- Closes a screw well in the ABS housing of a laboratory balance. Each balance has four such wells, so 12,000 caps are needed a year.
- Seat: round, 10.5 mm across and 2.5 mm deep. The well below it is 9.3 mm across, which leaves a ledge 0.6 mm wide.
- Over two of the seats a glass door slides, directly on the surrounding face. Over the other two lies a flat steel floor plate. Nothing may stand above the seat's edge.
- Under the floor plate the cap helps to keep a 50 ml spill from the works.
- It carries no load, but must stay in place when the balance is carried or turned over.
- It must come out for service: the two wells under the floor plate lead a key to the screws that set the corner load, and the other two hold screws of the top frame.
- 10 to 30 °C; wiped with 70% ethanol.

The cap has to hold itself in a plain round seat, and at 12,000 a year a small moulding does that for the least money. ABS matches the housing around it.

It is 2.3 mm high in a seat 2.5 mm deep. The top so lies 0.2 mm below the edge, and neither door nor floor plate touches it.

The body is 10.56 mm across, a light press in the 10.5 mm seat. That alone would depend on the tolerances of two mouldings, so six small ribs stand out by a further 0.12 mm and are crushed as the cap goes in. Body and ribs are bevelled by 0.3 mm at the lower edge, so that they start straight.

Underneath, the cap is hollow: top and rim are both about 1.2 mm thick, so the visible face shouldn't sink, and the rim can give a little. The rim stands on the seat's ledge, which sets the height. Whether the press fit keeps a spill out is to be tested.

The smooth top, below the edge, gives no grip, so the cap doesn't come out whole. For service a pointed tapping screw is turned into the middle of the top, the cap is pulled out by it, and a new one is pressed in. The cap therefore must not be glued.

The model, in FreeCAD:

```python
"""Screw cap. Pressed into its seat; six crush ribs keep it tight."""

import FreeCAD as App
import Part
from FreeCAD import Vector

CAP_D = 10.5


def turned(profile):
    """A closed (r, z) profile revolved about z."""
    points = [Vector(x, 0, z) for x, z in profile]
    face = Part.Face(Part.makePolygon(points + points[:1]))
    return face.revolve(Vector(0, 0, 0), Vector(0, 0, 1), 360)


r = CAP_D / 2 + 0.03
cap = turned([(r - 1.2, 0), (r - 0.3, 0), (r, 0.3), (r, 2.3), (0, 2.3), (0, 1.1), (r - 1.25, 1.1)])
# Turn the seam to 30 degrees, where a rib covers it
cap = cap.rotated(Vector(0, 0, 0), Vector(0, 0, 1), 30)

# The rib starts on the -x side, so that its own seam faces inwards
rib = turned([(0, 0), (0.2, 0), (0.5, 0.3), (0.5, 2.3), (0, 2.3)])
rib = rib.translated(Vector(-(r - 0.38), 0, 0))
ribs = [rib.rotated(Vector(0, 0, 0), Vector(0, 0, 1), 30 + 60 * i) for i in range(6)]

result = cap.multiFuse(ribs).removeSplitter()
Part.show(result)
```
